Fixed base of a welding robot, 300 a year. Datum: centre of the foot's underside, z up, y forward.

- Pedestal below: M16 at (±160, ±160), 8 mm pins at (−132, 165) and (132, −165). At (−160, −160) the bolt comes from below.
- Reducer carrier above: 166 mm diameter, seated at z = 238, nine M12 on 134 mm, first toward −y.
- Cable sleeve in its centre: flange 82 x 12, bore 48.
- A turning gear case sweeps 189 mm radius above z = 231. Above z = 271 the turret's stop lug sweeps out to 208 mm.
- Steel stop at y = −200: foot 78 x 14, its underside at z = 227, two M8 at x = ±29. It takes 6.3 kN sideways at z = 290, and up to 23 kN in an overrun, which bends it; it is then renewed.
- Rear panels at y = −200: x −171 to 98, z 3 to 206, M5 screws. Behind them stand sockets and a battery box, x −147.5 to 23.5, z 59.5 to 184.5, up to 56 deep; two M12 nuts at x = −113 and −68, z = 33; and a board 38 x 104 about x = 72, z = 120.
- 8 mm setting pin at (0, −153).
- Vent plug M12 x 1.5 in the box's left side, at y = −167, z = 56.
- Inside: a cable trunk wound once round, one clip, four M6 earth points.
- Peak 2.6 kN m tilting, 1.2 kN m twisting, 4.5 kN m twisting in an overrun. Spatter, splashes.

One ductile iron sand casting joins foot, cone and connector box, so there is no joint to seal between them. Iron holds the stop's M8 threads and is stiff under tilting.

The cone narrows from 158 to 130 mm radius with a 7 mm wall, which leaves the inside free for the wound trunk. A window in its rear opens into the box.

The reducer sits on a 20 mm floor in a 3 mm deep recess. Tilting loads the worst screw with 4 × 2,600 / (9 × 0.134) = 8.6 kN, well within an M12's preload.

A guard rises behind the gear case and is cast hollow to 193 mm radius, 4 mm clear of the sweep. The stop's foot stands in a milled pocket with 0.2 mm at each end, so the pocket takes the side force and leaves the screws to hold the foot down. An overrun's 23 kN acts 54 mm above the foot's middle and tilts it about its end, 68 and 10 mm from the screws. That pulls the far screw with 23 × 54 × 68 / (68² + 10²) = 18 kN, under the 21 kN proof load of an M8 of class 8.8.

The box covers one foot bolt. A rebate there takes a square nut, and its wall keeps the nut from turning. Cast pads hold the panels at the height that their gasket needs.

The model, in FreeCAD:

```python
"""Base."""

import math
import FreeCAD as App
import Part
from FreeCAD import Vector

DRAFT = 1.5  # on walls that leave green sand
LEAD_IN, REAM_ROOM = 0.5, 0.5
X, Y, Z, O = Vector(1, 0, 0), Vector(0, 1, 0), Vector(0, 0, 1), Vector(0, 0, 0)
PITCH = {3: 0.5, 4: 0.7, 5: 0.8, 6: 1, 8: 1.25, 10: 1.5, 12: 1.75, 16: 2}
CLEAR = {3: 3.4, 4: 4.5, 5: 5.5, 6: 6.6, 8: 9, 10: 11, 12: 13.5, 16: 18}
ZERO_PIN = 8


class Holes:
    def __init__(self, kind, way, at, d, depth):
        self.kind, self.way, self.at, self.d, self.depth = kind, way, at, d, depth


def facing(at, way):
    """The placement at a point that looks along way."""
    across = Y if abs(way.x) > 0.9 else X
    return App.Placement(Vector(*at), App.Rotation(across, way.cross(across), way, "ZXY"))


def circle(at, way, pcd, count, start=0):
    """The points of a bolt circle."""
    return [facing(at, way).multVec(Vector(*polar(pcd / 2, start + 360 * k / count), 0)) for k in range(count)]


def polar(r, angle):
    return r * math.cos(math.radians(angle)), r * math.sin(math.radians(angle))


def outline(corners):
    """A face through corners (u, v) or (u, v, radius)."""
    points = [Vector(c[0], c[1], 0) for c in corners]
    bends = []
    for k, corner in enumerate(corners):
        p = points[k]
        if len(corner) == 2:
            bends.append((p, None, p))
            continue
        radius = corner[2]
        back = (points[k - 1] - p).normalize()
        ahead = (points[(k + 1) % len(points)] - p).normalize()
        half = back.getAngle(ahead) / 2
        reach = radius / math.tan(half)
        middle = p + (back + ahead).normalize() * (radius / math.sin(half) - radius)
        bends.append((p + back * reach, middle, p + ahead * reach))
    edges = []
    for (start, middle, end), following in zip(bends, bends[1:] + bends[:1]):
        if middle is not None:
            edges.append(Part.Arc(start, middle, end).toShape())
        edges.append(Part.LineSegment(end, following[0]).toShape())
    return Part.Face(Part.Wire(edges))


def panel(u0, u1, v0, v1, radius=0):
    return outline([(u, v, radius) if radius else (u, v) for u, v in ((u0, v0), (u1, v0), (u1, v1), (u0, v1))])


def lobes(a, b, r):
    """Two equal circles and the tangents between them."""
    a, b = Vector(a[0], a[1], 0), Vector(b[0], b[1], 0)
    along = (b - a).normalize() * r
    aside = Z.cross(along)
    return Part.Face(Part.Wire([
        Part.LineSegment(a - aside, b - aside).toShape(),
        Part.Arc(b - aside, b + along, b + aside).toShape(),
        Part.LineSegment(b + aside, a + aside).toShape(),
        Part.Arc(a + aside, a - along, a - aside).toShape()]))


def outward(lump):
    """The solid with its faces turned outward."""
    if lump.Volume < 0:
        lump.reverse()
    return lump


def prism(sketch, way, start, end):
    """Extrudes a sketch along X (drawn in y, z), Y (x, z) or Z (x, y)."""
    plane = facing(way * start, -Y if way == Y else way)
    return outward(sketch.transformed(plane.toMatrix()).extrude(way * (end - start)))


def drafted(u0, u1, v0, v1, radius, start, end, draft):
    """A panel raised along Z, whose walls lean inward by draft."""
    lean = (end - start) * math.tan(math.radians(draft))
    low = panel(u0, u1, v0, v1, radius)
    high = panel(u0 + lean, u1 - lean, v0 + lean, v1 - lean, radius - lean if radius else 0)
    low.translate(Z * start)
    high.translate(Z * end)
    return outward(Part.makeLoft([low.OuterWire, high.OuterWire], True, True))


def rounded(lump, z, radius):
    """Rounds the rim that lies at height z."""
    return lump.makeFillet(radius, [e for e in lump.Edges if abs(e.CenterOfMass.z - z) < 1e-4])


def turned(profile):
    """Revolves a profile of (radius, height) about Z."""
    face = outline(profile)
    face.rotate(O, X, 90)
    return outward(face.revolve(O, Z, 360))


def rod(d, start, end, at, way):
    return Part.makeCylinder(d / 2, end - start, Vector(*at) + way * start, way)


def core_drill(holes):
    return round(holes.d - PITCH[holes.d], 2)


def machined(part, *sets):
    """Cuts sets of holes into a part."""
    for h in sets:
        r, floor = h.d / 2, -h.depth
        wall = [(r, 0), (r, floor)]
        if h.kind == "tap":
            wall += [(core_drill(h) / 2, floor), (core_drill(h) / 2, floor - 2 * (h.d - core_drill(h)))]
        elif h.kind == "ream":
            wall += [(r - 0.1, floor), (r - 0.1, floor - REAM_ROOM)]
        elif h.kind == "seat":
            wall = [(r + LEAD_IN, 0), (r, -LEAD_IN), (r, floor)]
        tool = turned([(0, 0), *wall, (0, wall[-1][1])])
        part = part.cut([tool.transformed(facing(p, h.way).toMatrix()) for p in h.at])
    return part


def below(holes, drop, kind, d, depth):
    """Holes in line with others, whose mouths lie drop deeper."""
    return Holes(kind, holes.way, [Vector(*p) - holes.way * drop for p in holes.at], d, depth)


FOAM_GAP = 2


def screw_pads(threads):
    """Cast pads that a cover is screwed down on, so that its foam gasket keeps its height."""
    return [rod(2 * threads.d, -FOAM_GAP, 0, p, threads.way) for p in threads.at]


REDUCER_OUT, REDUCER_OUT_PCD, REDUCER_OUT_COUNT, REDUCER_OUT_SCREW = 166, 134, 9, 12  # hollow cycloidal, 100C class
RECESS = 3  # depth in which the base centres the reducer's carrier


def output_circle(at, way):
    return circle(at, way, REDUCER_OUT_PCD, REDUCER_OUT_COUNT, 90)


FOOT_BOLT_SQUARE, FOOT_DOWELS = 320, [(-132, 165), (132, -165)]
foot_square = lambda z: [(x * FOOT_BOLT_SQUARE / 2, y * FOOT_BOLT_SQUARE / 2, z) for x in (-1, 1) for y in (-1, 1)]
FOOT, FOOT_T, FOOT_CORNER = 370, 20, 35
DATUM_L, DATUM_H, DATUM_OUT = 165, 7, 2  # strip along the foot's left edge
CONE_R0, CONE_R1, CONE_H, BASE_WALL = 158, 130, 217, 7
NECK_R, NECK_H, CARRIER_SEAT_Z, BASE_CEILING = 104, 230, 238, 218
FLUTE_W, FLUTE_FLOOR, FLUTE_Z = 62, 123, 128
BASE_WINDOW = (-92, 92, 61, 179, 14)
SLEEVE_BORE = 48
SLEEVE_FLANGE = 82
BOX_X0, BOX_X1, BOX_TOP, BOX_REAR, BOX_CORNER, BOX_WALL, BOX_FRAME = -171, 104, 207, -198, 16, 6, 13
LIP_Y = 2 - FOOT / 2
BOX_FRONT = [(-115, FOOT_T), (-80, BOX_TOP)]
REBATE_X, REBATE_Z, NOTCH_X, LIP_Z = -146, 38, -159, 3  # the rebate's wall keeps the foot nut from turning
GUARD_TOP, GUARD_KNEE = 269, 239
GUARD_REAR, STOP_REAR = -212, -217  # a wall stays behind the milled pocket of the stop
SWING_R, STOP_Y = 193, -200  # the gear case's lobe passes inside the guard
STOP_T = 14
STOP_DEPTH = 42
STOP_FOOT = 78
STOP_SPAN = 58
STOP_HEEL_R = 4.5
STOP_POCKET = (-STOP_FOOT / 2 - 0.2, STOP_FOOT / 2 + 0.2, STOP_Y - STOP_T / 2 - 0.5, 9 - SWING_R, STOP_HEEL_R - 0.4)
ZERO_1_Y, ZERO_1_BOSS = -153, 224
BOARD_X = 72
BOARD_Z = 120
PANEL_SCREWS = [*[(x, z) for x in (-118, -6) for z in (11, 198)], *[(x, z) for x in (-162, 37) for z in (48, 160)]]
BOARD_COVER_SCREWS = [(BOARD_X, 27), (BOARD_X, 186)]
FOOT_SPOTS = Holes("sink", Z, foot_square(FOOT_T)[1:], 28, 1)
CARRIER_SPOTS = Holes("sink", -Z, output_circle((0, 0, BASE_CEILING - 1), -Z), 22, 1)
CARRIER_HOLES = Holes("drill through", Z, output_circle((0, 0, CARRIER_SEAT_Z), -Z), CLEAR[REDUCER_OUT_SCREW], CARRIER_SEAT_Z - BASE_CEILING)
CARRIER_SEAT = Holes("seat", Z, [(0, 0, CARRIER_SEAT_Z + RECESS)], REDUCER_OUT, RECESS)
BASE_DOWELS = Holes("ream through", -Z, [(*p, 0) for p in FOOT_DOWELS], 8.02, FOOT_T)
BASE_CLIP = Holes("tap", -Y, [(0, 126, 86)], 5, 10)  # drill and driver reach it through the windows
EARTH_SPOTS = Holes("sink", -Y, [(-90, -142, 42), (BOARD_X, -142, 76), (-112, -128, 78), (-136, -128, 78)], 20, 2)
BASE_EARTH = below(EARTH_SPOTS, EARTH_SPOTS.depth, "tap", 6, 12)
BOX_THREADS = Holes("tap", -Y, [(x, BOX_REAR - FOAM_GAP, z) for x, z in PANEL_SCREWS + BOARD_COVER_SCREWS], 5, 8.3)
STOP_THREADS = Holes("tap", Z, [(side * STOP_SPAN / 2, STOP_Y, GUARD_TOP - STOP_DEPTH) for side in (-1, 1)], 8, 14)
BREATHER_HOLE = Holes("tap through", -X, [(BOX_X0 - 1, -167, 56)], 12, BOX_WALL + 1)
BASE_ZERO = Holes("ream", Z, [(0, ZERO_1_Y, ZERO_1_BOSS)], ZERO_PIN, 12)
BASE_HOLES = [
    CARRIER_SPOTS, BASE_DOWELS, Holes("drill through", -Z, foot_square(0), CLEAR[16], FOOT_T), FOOT_SPOTS,
    CARRIER_SEAT, below(CARRIER_SEAT, RECESS, "seat", SLEEVE_FLANGE, 12), below(CARRIER_SEAT, RECESS + 12, "seat", SLEEVE_BORE + 4, 10),
    CARRIER_HOLES, BASE_CLIP, BOX_THREADS, STOP_THREADS, BREATHER_HOLE, BASE_ZERO]


def base_skin():
    skin = drafted(-FOOT / 2, FOOT / 2, -FOOT / 2, FOOT / 2, FOOT_CORNER, 0, FOOT_T, DRAFT)
    skin = skin.fuse(drafted(-FOOT / 2 - DATUM_OUT, -CONE_R0, -DATUM_L / 2, DATUM_L / 2, 0, 0, DATUM_H, 2 * DRAFT))
    skin = skin.fuse(turned([
        (0, FOOT_T), (CONE_R0, FOOT_T), (CONE_R1, CONE_H, 3), (NECK_R + 0.4, CONE_H, 3), (NECK_R, NECK_H),
        (92, NECK_H, 3), (91, CARRIER_SEAT_Z + RECESS), (0, CARRIER_SEAT_Z + RECESS)])).removeSplitter()
    for side in (1, -1):
        u0, u1 = sorted((side * (FLUTE_FLOOR + 3), side * 190))
        flute = drafted(u0, u1, -FLUTE_W / 2, FLUTE_W / 2, 18, FLUTE_Z, CONE_H + 1, -2)
        skin = skin.cut(rounded(flute, FLUTE_Z, 6))
    return skin


def base_room():
    r0, r1 = CONE_R0 - BASE_WALL, CONE_R1 - BASE_WALL
    room = turned([
        (0, -30), (r0 - 3, -30), (r0, -3), (r0, FOOT_T), (r1 + 1, CONE_H - 10, 6), (NECK_R - 10, CONE_H - 10, 4),
        (NECK_R - 14, BASE_CEILING - 1, 4), (0, BASE_CEILING - 1)])
    for side in (1, -1):
        flute = prism(panel(side * (FLUTE_FLOOR - BASE_WALL), side * 190, -FLUTE_W / 2 - 9, FLUTE_W / 2 + 9, 24), Z, FLUTE_Z - 8, CONE_H)
        room = room.cut(rounded(flute, FLUTE_Z - 8, 10))
    room = room.cut(prism(lobes(BASE_CLIP.at[0][::2], (0, CONE_H), 8), Y, BASE_CLIP.at[0][1], CONE_R0))  # rib for the harness clip
    return room.fuse(prism(panel(*BASE_WINDOW), Y, -CONE_R0 - 4, -60)).removeSplitter()


def box_shell(inset, rear):
    (y0, z0), (y1, z1) = BOX_FRONT
    lump = prism(outline([
        (REBATE_X + inset, FOOT_T), (BOX_X1 - inset, FOOT_T), (BOX_X1 - inset, BOX_TOP - inset, BOX_CORNER - inset),
        (BOX_X0 + inset, BOX_TOP - inset, BOX_CORNER - inset),
        (BOX_X0 + inset, REBATE_Z + inset), (REBATE_X + inset, REBATE_Z + inset, 2)]), Y, rear, 0)
    return lump.cut(prism(outline([(y0 - inset, z0), (y1 - inset, z1), (0, z1), (0, z0)]), X, BOX_X0, BOX_X1))


def box_windows():
    """As cast, so 3 or more clear of what stands in them."""
    return [outline([(-151, 188, 5), (-151, 56, 5), (-130, 56, 5), (-130, 21, 5), (-52, 21, 5), (-52, 56, 5), (27, 56, 5), (27, 188, 5)]),
            panel(BOARD_X - 22, BOARD_X + 22, BOARD_Z - 57, BOARD_Z + 57, 5)]


def connector_box():
    box = box_shell(0, BOX_REAR)
    box = box.fuse(prism(outline([
        (BOX_X0, LIP_Z, 12), (BOX_X1, LIP_Z, BOX_CORNER), (BOX_X1, REBATE_Z), (NOTCH_X, REBATE_Z), (NOTCH_X, 18), (BOX_X0, 18)]),
        Y, BOX_REAR, LIP_Y)).removeSplitter()
    box = box.fuse(prism(outline([
        (-112, BOX_TOP), (46, BOX_TOP), (69, GUARD_KNEE, 10), (69, GUARD_TOP, 5), (-131, GUARD_TOP, 5), (-131, GUARD_KNEE, 10)]),
        Y, GUARD_REAR, -132)).removeSplitter()
    box = box.fuse(prism(outline([
        (-52, BOX_TOP + 1), (-10, BOX_TOP + 1), (17, GUARD_KNEE - 8, 10), (17, GUARD_TOP), (-72, GUARD_TOP), (-72, GUARD_KNEE, 10)]),
        Y, STOP_REAR, GUARD_REAR)).removeSplitter()
    box = box.cut(turned([(0, BOX_TOP + 8), (SWING_R, BOX_TOP + 8, 10), (SWING_R, GUARD_TOP + 5), (0, GUARD_TOP + 5)]))
    box = box.fuse(prism(lobes((0, ZERO_1_Y), (0, -SWING_R), 10), Z, BOX_TOP, ZERO_1_BOSS)).removeSplitter()
    box = box.fuse(rod(30, -3, 0, BREATHER_HOLE.at[0], -X)).removeSplitter()
    box = box.cut(box_shell(BOX_WALL, BOX_REAR + BOX_FRAME))
    for window in box_windows():
        box = box.cut(prism(window, Y, BOX_REAR, BOX_REAR + BOX_FRAME))
    return box.fuse(screw_pads(BOX_THREADS)).removeSplitter()


def base_casting():
    base = base_skin().fuse(connector_box()).removeSplitter()
    base = base.cut(base_room()).removeSplitter()
    for x, y, z in EARTH_SPOTS.at[:2]:
        base = base.fuse(prism(lobes((x, z), (x, z - 18), 9), Y, y, -118)).removeSplitter()
    strap, bond = EARTH_SPOTS.at[2:]
    return base.fuse(prism(lobes(strap[::2], bond[::2], 9), Y, strap[1], -107)).removeSplitter()


base = base_casting()
base = base.cut(prism(panel(*STOP_POCKET), Z, GUARD_TOP - STOP_DEPTH, GUARD_TOP))
base = machined(base, *BASE_HOLES, EARTH_SPOTS, BASE_EARTH)

result = base.removeSplitter()
Part.show(result)
```
